A soil scoop on a rover's arm is shut by a hinged lid, and this is the lid's main piece. From the hinge axis, a flat drive bracket faces forward at 32 mm; it is 34 mm high, centred on the axis, and takes four 4-40 screws at ±10 mm across and ±13 mm up and down. When shut, the lid's front edge must lie on the scoop's lip, 138 mm ahead of the axis and 21.8 mm below it, and its lower rear edge must be level with the lip. Flat cheeks 2 mm thick are joined to both sides, and the whole is 76 mm wide like the scoop. The servo can stall at 6 N m with a stone in the jaw. It opens 70°, in abrasive sand. One piece a year.

Back and lid can be one strip with a single fold, so there is no seam where sand presses. I laser-cut it from 2 mm 5052-H32, which folds and welds well.

The strip is 72 mm wide; two 2 mm cheeks make up the 76 mm. The back stands against the drive bracket and runs from the rim's level to 21 mm above the axis, so the fold begins 4 mm above the bracket's top edge. From there the lid slopes down at about 24° and runs 111 mm straight to the lip. The fold is therefore about 114°, set so that the lid's underside meets the lip with 0.05 mm to spare.

At stall the lip pushes back with 6 / 0.138 = 43 N. That bends the sheet at the fold with about 4.4 N m, or 92 MPa without the cheeks' help. The alloy yields near 190 MPa, but only near 90 where the cheeks' welds have softened it, so the sheet alone has no margin. The cheeks give it: at the fold they reach from the rim's level to the lid's top, 47 mm, and the two alone would carry the 4.4 N m at 4400 / (2 × 2 × 47² / 6) = 3 MPa.

The part in CadQuery (millimetres):

```python
"""Scoop jaw. Back and lid are one strip, with a cheek welded to each edge."""

from math import atan2, cos, degrees, radians, sin
import cadquery as cq

LIGHT_CLEAR = 3.3
SERVO_TAIL = 48
SERVO_SCREWS = [(x, z) for x in (-10, 10) for z in (-13, 13)]
YOKE_T = 2
YOKE_WEB = 30
SCOOP_HALF_W, SCOOP_FLOOR, SCOOP_FLAT, SCOOP_RAMP, SCOOP_LIP, JAW_BACK, JAW_GAP = 38, -46, 172, 25, 52, 21, 0.05
JAW_Y = -(YOKE_WEB + 2 * YOKE_T + SERVO_TAIL)


def bent(centre, way, radius):
    """The point (y, z) on a bend whose sheet runs on at that slope; radii are positive on its upper side."""
    return centre + cq.Vector(sin(radians(way)), cos(radians(way))) * radius


RAMP_BEND = cq.Vector(-SCOOP_FLAT, SCOOP_FLOOR + 2 * YOKE_T)
RAMP_RUN = cq.Vector(-cos(radians(SCOOP_RAMP)), sin(radians(SCOOP_RAMP))) * SCOOP_LIP
LIP = bent(RAMP_BEND, SCOOP_RAMP, -YOKE_T) + RAMP_RUN  # the ramp's upper edge, level with the rims of the sides
JAW_BEND = cq.Vector(-YOKE_WEB - 3 * YOKE_T, JAW_BACK)
JAW_CHORD = LIP + cq.Vector(-JAW_Y, JAW_GAP) - JAW_BEND
JAW_L = (JAW_CHORD.Length ** 2 - YOKE_T ** 2) ** 0.5
JAW_SLOPE = degrees(atan2(-JAW_CHORD.y, -JAW_CHORD.x) + atan2(YOKE_T, JAW_L))  # shut, the jaw lies on the lip
JAW_RUN = cq.Vector(-cos(radians(JAW_SLOPE)), -sin(radians(JAW_SLOPE))) * JAW_L

t, w, rim = YOKE_T, SCOOP_HALF_W - YOKE_T, LIP.y + JAW_GAP
back = -YOKE_WEB - t
half_way = (90 - JAW_SLOPE) / 2  # the middle of the bend
outer, inner = bent(JAW_BEND, -JAW_SLOPE, 2 * t), bent(JAW_BEND, -JAW_SLOPE, t)
outer_end, inner_end = outer + JAW_RUN, inner + JAW_RUN

# The strip from the side: up the back, round the bend and down the lid
jaw = (
    cq.Workplane("YZ")
    .moveTo(back, rim)
    .lineTo(back, JAW_BACK)
    .threePointArc(bent(JAW_BEND, half_way, 2 * t).toTuple()[:2], outer.toTuple()[:2])
    .lineTo(outer_end.x, outer_end.y)
    .lineTo(inner_end.x, inner_end.y)
    .lineTo(inner.x, inner.y)
    .threePointArc(bent(JAW_BEND, half_way, t).toTuple()[:2], (back - t, JAW_BACK))
    .lineTo(back - t, rim)
    .close()
    .extrude(w, both=True)
)

screws = (
    cq.Workplane("XZ", origin=(0, back, 0))
    .pushPoints(SERVO_SCREWS)
    .circle(LIGHT_CLEAR / 2)
    .extrude(t)
)

result = jaw.cut(screws)
```
